- Ties together the front of a benchtop robot's base. Datum: x from the middle, z from the bench, y 0 at its rear face.
- Two base sides take M5 screws at x ±215, z 45 and 119. The slide's bed takes two at x ±55, z 118. All heads must be flush in front.
- Four 4 mm deck dowels enter from behind at x ±82.5 and ±182.5, z 129.5.
- A console shell fits round it, open from z 28 to 135. End cheeks at x ±225 are held by M3 screws at y -5, z 58 and 108.
- Switch bodies and leads pass through at x 35 to 187, z 70 to 106. More leads pass at x 121, z 41 and x -119, z 39.
- An M4 earth screw at x 12, z 62 needs bare metal.
- The bed brings up to 140 N.
- Yearly need: 300.

This is a flat tie with many holes, so it is laser-cut from 10 mm 6061-T6 plate, then drilled and countersunk in a jig. Ten millimetres gives the M3 threads in its end edges 3.5 mm of metal on each side.

One window, x 25 to 195 and z 64 to 108, clears the whole row of switches. Two notches 44 mm wide, open at the bottom, pass the other leads. The dowel holes are 4.2 mm, so the decks slide on without binding.

The strip above the window is 26.5 mm high. If it took the bed's load alone, 70 N at 160 mm from the side screws would give about 11 MPa at the countersunk hole.

The plate is 106 mm high, z 28.5 to 134.5, which gives 0.5 mm above and below in the console's opening. At the opening's full 107 mm it would have no clearance, and many would need easing at assembly. The dowel holes keep 2.9 mm of metal above them.

The model, in CadQuery:

```python
"""Front member."""

import cadquery as cq

BASE_W, DECK_Z, FOOT_H = 460, 138, 25
SIDE_W = 26
TOP_SLOT_IN = 15
SIDE_PORTS_Z = (45, 119)
DECK_RIB_PITCH = 50
DECK_PORT_Z = 129.5
FRONT_T = 10
CHEEK_T = 5
CONSOLE_WALL = 3
CONSOLE_GAP = 0.5  # above and below the plate, in the console's opening
FRONT_WINDOW, FRONT_NOTCH = ((25, 195), (64, 108)), (44, 53)  # for the console's switches and their wires
WINDOW_R = 6
CONSOLE_L = BASE_W - 2 * CHEEK_T
CHEEK_SCREWS_Z = (58, 108)
ROCKER_AT = (121, 41)
DSUB_AT = (-119, 39)
FRONT_BOND_AT = (12, 42)
FRONT_EARTH_Z = 62
Y_W = 122
Y_PORT = (55, 10)
BOTH = (-1, 1)


def patch(x, y):
    """A rectangular plate between two pairs of limits, as thick as the member."""
    return (
        cq.Workplane("XZ")
        .moveTo(sum(x) / 2, sum(y) / 2)
        .rect(x[1] - x[0], y[1] - y[0])
        .extrude(FRONT_T)
    )


def span(size, middle=0):
    return middle - size / 2, middle + size / 2


SIDE_PORTS = [(i * (BASE_W / 2 - TOP_SLOT_IN), z) for i in BOTH for z in SIDE_PORTS_Z]
DECK_X = (Y_W + BASE_W) / 4 - SIDE_W / 2
DECK_PORTS = [(i * DECK_X + j * DECK_RIB_PITCH, DECK_PORT_Z) for i in BOTH for j in BOTH]
Y_BED_Z = 108
BED_PORTS = [(i * Y_PORT[0], Y_BED_Z + Y_PORT[1]) for i in BOTH]

# plate with its window and notches
member = patch(span(CONSOLE_L), (FOOT_H + CONSOLE_WALL + CONSOLE_GAP, DECK_Z - CONSOLE_WALL - CONSOLE_GAP))
member = member.cut(patch(*FRONT_WINDOW).edges("|Y").fillet(WINDOW_R))
for x, _ in (DSUB_AT, ROCKER_AT):
    member = member.cut(patch(span(FRONT_NOTCH[0], x), (0, FRONT_NOTCH[1])).edges("|Y").fillet(WINDOW_R))

# M5 countersunk screws, deck ports and the M4 earth thread, from the front
member = (
    member.faces("<Y")
    .workplane(origin=(0, 0, 0))
    .pushPoints(SIDE_PORTS + BED_PORTS)
    .cskHole(5.5, 11.2, 90)
    .pushPoints(DECK_PORTS)
    .hole(4.2)
    .pushPoints([(FRONT_BOND_AT[0], FRONT_EARTH_Z)])
    .hole(4)
)

# M3 threads for the cheeks, 9 deep, drilled three pitches deeper
for end in ("<X", ">X"):
    member = (
        member.faces(end)
        .workplane(origin=(0, -FRONT_T / 2, 0))
        .pushPoints([(0, z) for z in CHEEK_SCREWS_Z])
        .cboreHole(2.5, 3, 9, depth=10.5)
    )

result = member
```
